When a roof-mounted light mast lies down, two uprights on the deck carry its 20 kg head. This part ties the uprights together and holds them to the deck. They are aluminium, 12 mm thick and 90 mm deep, stand on the deck themselves, and have their inner faces 125 mm to each side of the centreline. The deck offers an M6 thread 88 mm to each side of that line, midway along the uprights' depth. The stowed head passes 29 mm above the deck, and everything here, screw heads included, must stay below it. The place is open to rain and road shaking. We need 500 a year.

The uprights stand on the deck, so the head's weight goes straight down through them. The floor only has to keep them upright and in place. A plain plate does this, 250 × 90 × 12 mm, with the uprights TIG-welded to its ends.

I make it from 5052-H32 plate as thick as the uprights, so that both sides of each weld take the heat alike and all three pieces can be cut from one plate. Two 6.6 mm holes take the deck screws. With button heads 3.3 mm high the top is at 15.3 mm, well under the head. The cradle is powder-coated after welding.

The part in CadQuery (millimetres):

```python
"""Cradle floor."""

import cadquery as cq

CLEAR = {3: 3.4, 4: 4.5, 5: 5.5, 6: 6.6, 8: 9}


def grid(xs, ys):
    return [(x, y) for x in xs for y in ys]


def both(size):
    return size, -size


CRADLE_W = 274
CRADLE_D = 90
CRADLE_T = 12
CRADLE_SCREWS = grid(both(88), [0])

result = (
    cq.Workplane("XY")
    .box(CRADLE_W - 2 * CRADLE_T, CRADLE_D, CRADLE_T, centered=(True, True, False))
    .faces(">Z")
    .workplane(origin=(0, 0, CRADLE_T))
    .pushPoints(CRADLE_SCREWS)
    .hole(CLEAR[6])
)
```
